A valve box of about 15 kg rides on a horizontal tube of the manipulator's tool. Two cheeks carry its shelf, one on each side of the tube, and this is the cheek. The tube is 70 mm wide and 50 mm high. The cheeks are welded to the shelf 71.5 mm apart, and a peelable shim of 1.5 mm fills the gap on one side of the tube. Two M10 bolts cross it at mid-height, 72 mm apart. The shelf's flat underside lies 104 mm above the bolts and is welded to the cheeks' upper edges.

The box is about 170 mm high, and its middle lies 47 mm to one side of the tube's middle. The tool is pushed about by hand and sometimes stops with a jolt, so allow the box's own weight acting sideways. The hall is dusty. We need 60 a year.

Sideways is the weak direction of a flat plate. A jolt of 150 N acts about 190 mm above the bolts, at the box's middle, and gives 28 Nm. The box's weight, 47 mm off the tube's middle, adds 7 Nm. Two cheeks 143 mm long and 6 mm thick share these 35 Nm at about 20 MPa, so plain flat plate is enough and needs no flange or rib.

Each cheek is 143 × 136 mm. The full length meets the shelf, for a long weld. The lower edge lies 32 mm below the bolts, just past the tube's underside, and its corners are rounded to 10 mm.

The two 11 mm holes give M10 bolts normal clearance, which takes up what the welding moves along the tube and in height. What it moves across the tube, the shim takes up. S355 is laser-cut with holes and outline in one go. Both cheeks are the same piece, and they are painted with the shelf after welding.

CAD program (CadQuery, mm):

```python
"""Shelf cheek, lying flat. x runs along the tube from the tool's swivel axis, y is the height above the floor; the bolts lie at y = 2218."""

import cadquery as cq

CLEAR = {3: 3.4, 4: 4.5, 5: 5.5, 6: 6.6, 8: 9, 10: 11, 12: 13.5, 16: 17.5, 20: 22, 24: 26}  # ISO 273 medium
PLATE_T = 6
RIGGER_Z = 2218
BOX_AT = (440, 47, 2327)
TRAY_T = 5
SHELF = (400, 543)
SHELF_BOLTS = (433, 505)

plate = (
    cq.Workplane("XY")
    .box(SHELF[1] - SHELF[0], BOX_AT[2] - TRAY_T - (RIGGER_Z - 32), PLATE_T, centered=False)
    .translate((SHELF[0], RIGGER_Z - 32, 0))
    .edges("|Z and <Y")
    .fillet(10)
    .faces(">Z")
    .workplane(origin=(0, 0, 0))
    .pushPoints([(x, RIGGER_Z) for x in SHELF_BOLTS])
    .hole(CLEAR[10])
)

result = plate
```
